Two halves, split along the arm's upright plane, join a spraying drone's arm, leg and tank; this is the half on +y, 4,000 a year, wetted by spray. From the point where the leg's axis meets the arm's (x outward), they enclose a 33 mm round hinge shank from x = -38 to 29.5 mm, with M4 cross-bolts at x = -26 and -5. The leg leans out 3.5°; its top, 28 mm across with 75 mm² of end face, seats 100 mm down the axis, it leaves 29 mm across at 150 mm, and a 6 mm snap button on this side locks it at 124 mm. A tank bracket, its 34.7 mm ring round the socket, bears from below at z=-136 mm, with an M3 screw at x=-24, y=7.5; landings put 200 N and 10 N m on the leg, 45 N on the bracket.

A closed block would need crossing cores for shank and leg. Split along the plane that holds both axes, each half is an open shell, and PA6-GF30 moulds it with a straight pull. Only the lug's M3 hole runs across the pull; it is drilled after moulding.

The barrel is 45 mm across with a 2.5 mm skin. Ribs inside it bear on the shank, and two of them stand at the cross-bolts.

The leg presses the 3 mm floor with 200 N / 75 mm² = 2.7 MPa, and 10 N m load the socket's ends with 0.2 kN. Below it the socket has 0.3 mm of play and flares at the mouth, so a muddy leg still goes in. Two more M4 bolts, 42 and 88 mm down, hold the halves together above the leg, where they don't cross it.

The button's hole is 6.4 mm, in a dish for a fingertip, so the leg is released without tools. The bracket hangs under a 4 mm lug, which a gusset ties to the socket.

CAD program (FreeCAD, mm):

```python
"""Root block left."""

import FreeCAD as App
import Part
from FreeCAD import Vector
from math import radians, tan

ARM_Z = 362
M3_CLEAR = 3.4
M4_CLEAR = 4.5
DRAFT = 1
ROOT_BOLT_RS = (182, 203)
FORK_START_R = 170
FORK_HEAD_RS = (238, 256)
FORK_SHANK_D = 33
LEG_R, LEG_LEAN = 208, 3.5
BARREL_D, BLOCK_WALL, BARREL_SEAT_Y = 45, 2.5, 19
SOCKET_DS, SOCKET_FLOOR, SOCKET_MOUTH = (37, 34), 100, 150
SOCKET_BOLTS, SOCKET_SEAT_Y = (42, 88), 4
LEG_DS = (28, 29, 22)
LEG_PLAY = 0.3
BUTTON_AT = 124
BUTTON_D = 6
BUTTON_LAND_Y = 15.6
LUG_X, LUG_HALF, LUG_T, LUG_BOLT_X, LUG_BOLT_Y = -31, 12, 4, -24, 7.5  # the tank bracket hangs under this lug
TANK_Z = 226


def placed(place, shape):
    return shape.transformed(place.toMatrix())


def turned(*profile):
    """A solid of revolution about Z through (radius, height) points."""
    points = [Vector(r, 0, z) for r, z in profile]
    face = Part.Face(Part.makePolygon(points + points[:1]))
    return face.revolve(Vector(0, 0, 0), Vector(0, 0, 1), 360)


def boss(d, z0, z1, draft=DRAFT):
    """A drafted round that is d across at z0 and narrows toward z1."""
    return turned((0, z0), (d / 2, z0), (d / 2 - abs(z1 - z0) * tan(radians(draft)), z1), (0, z1))


def pad(length, width, z0, z1, draft=DRAFT):
    """A drafted block that has its sizes at z0 and narrows toward z1."""
    wires = []
    for z, less in ((z0, 0), (z1, abs(z1 - z0) * tan(radians(draft)))):
        x, y = length / 2 - less, width / 2 - less
        wires.append(Part.makePolygon([Vector(-x, -y, z), Vector(x, -y, z), Vector(x, y, z), Vector(-x, y, z), Vector(-x, -y, z)]))
    return Part.makeLoft(wires, True, True)


ALONG_X = App.Placement(Vector(0, 0, 0), App.Rotation(Vector(0, 1, 0), 90))
ALONG_Y = App.Rotation(Vector(1, 0, 0), -90)
DOWN_LEG = App.Placement(Vector(0, 0, 0), App.Rotation(Vector(0, 1, 0), 180 - LEG_LEAN))
BARREL_XS = (FORK_START_R - LEG_R, FORK_HEAD_RS[0] - LEG_R - 0.5)
BARREL_BOLT_XS = [r - LEG_R for r in ROOT_BOLT_RS]
SOCKET_BOLT_SPOTS = [DOWN_LEG.multVec(Vector(0, 0, s)) for s in SOCKET_BOLTS]
# turned a quarter, so that the seams of the barrel's bosses lie inside the ribs
BARREL_BOLTS = [App.Placement(Vector(x, 0, 0), ALONG_Y * App.Rotation(Vector(0, 0, 1), -90)) for x in BARREL_BOLT_XS]
STAY_BOLTS = [App.Placement(spot, ALONG_Y) for spot in SOCKET_BOLT_SPOTS]
BUTTON_SPOT = DOWN_LEG.multVec(Vector(0, 0, BUTTON_AT - 0.2))  # the button bears on its hole's lower edge
LUG_Z = TANK_Z - ARM_Z


def root_block_form():
    """The outside of both halves: barrel, leg socket and the lug for the tank's bracket."""
    x0, x1 = BARREL_XS
    r = BARREL_D / 2
    barrel = placed(ALONG_X, turned((0, x0), (r - 2, x0), (r, x0 + 2), (r, x1 - 1.5), (r - 1.5, x1), (0, x1)))
    socket = placed(DOWN_LEG, turned((0, 0), (SOCKET_DS[0] / 2, 0), (SOCKET_DS[1] / 2, SOCKET_MOUTH - 3), (SOCKET_DS[1] / 2 - 1, SOCKET_MOUTH), (0, SOCKET_MOUTH)))
    form = barrel.fuse(socket)
    lug_place = App.Placement(Vector((LUG_X + 8) / 2, 0, LUG_Z + LUG_T / 2), ALONG_Y)
    for side in (1, -1):
        form = form.fuse(placed(lug_place, pad(8 - LUG_X, LUG_T, 0, side * LUG_HALF, draft=0.6)))
    # gusset
    corners = [(LUG_X + 0.5, LUG_Z + LUG_T - 1), (-5, LUG_Z + LUG_T - 1), (-5, LUG_Z + 32)]
    points = [Vector(x, -BLOCK_WALL, z) for x, z in corners]
    gusset = Part.Face(Part.makePolygon(points + points[:1])).extrude(Vector(0, 2 * BLOCK_WALL, 0))
    return form.fuse(gusset).removeSplitter()


def root_block_room():
    """Pockets between the barrel's ribs, the seats of fork and leg, and the hollow between them"""
    x0, x1 = BARREL_XS
    top, mouth = (LEG_DS[0] + LEG_PLAY) / 2, (LEG_DS[1] + LEG_PLAY) / 2
    room = placed(DOWN_LEG, turned((0, 0), (SOCKET_DS[0] / 2 - BLOCK_WALL, 0), (SOCKET_DS[0] / 2 - BLOCK_WALL - 1, SOCKET_FLOOR - 3.5), (0, SOCKET_FLOOR - 3)))
    ribs = [x0 + 1.5, *BARREL_BOLT_XS, 12, x1 - 1.5]
    for a, b in zip(ribs, ribs[1:]):
        room = room.fuse(placed(ALONG_X, turned((0, a + 0.5), (BARREL_D / 2 - BLOCK_WALL, a + 1.2), (BARREL_D / 2 - BLOCK_WALL, b - 1.2), (0, b - 0.5))))
    for place in BARREL_BOLTS:
        room = room.cut(placed(place, boss(13, BARREL_D / 2, 0)))
    for place in STAY_BOLTS:
        room = room.cut(placed(place, boss(13.2, BARREL_D / 2, -1)))
    shank = Part.makeCylinder(FORK_SHANK_D / 2, x1 - x0 + 6, Vector(x0 - 3, 0, 0), Vector(1, 0, 0))
    leg = placed(DOWN_LEG, turned((0, SOCKET_FLOOR - 0.3), (top, SOCKET_FLOOR), (mouth, SOCKET_MOUTH - 1), (mouth + 2, SOCKET_MOUTH + 3), (0, SOCKET_MOUTH + 3)))
    return room.fuse(shank).fuse(leg)


half = root_block_form().common(Part.makeBox(200, 100, 300, Vector(-100, 0, -200)))
half = half.cut(root_block_room())
for places, seat in ((BARREL_BOLTS, BARREL_SEAT_Y), (STAY_BOLTS, SOCKET_SEAT_Y)):
    for place in places:
        half = half.cut(placed(place, boss(M4_CLEAR + 0.4, 0, seat, 0.6)))
        half = half.cut(placed(place, boss(8, seat, seat + 16, -DRAFT)))

# the button's hole, dished for a fingertip
r = BUTTON_D / 2 + 0.2
button = turned((0, 0), (r, 0), (r, BUTTON_LAND_Y), (r + 8, BUTTON_LAND_Y + 3), (0, BUTTON_LAND_Y + 3))
half = half.cut(placed(App.Placement(BUTTON_SPOT, ALONG_Y), button))
half = half.cut(Part.makeCylinder(M3_CLEAR / 2, LUG_T + 2, Vector(LUG_BOLT_X, LUG_BOLT_Y, LUG_Z - 1)))

result = half.removeSplitter()
Part.show(result)
```
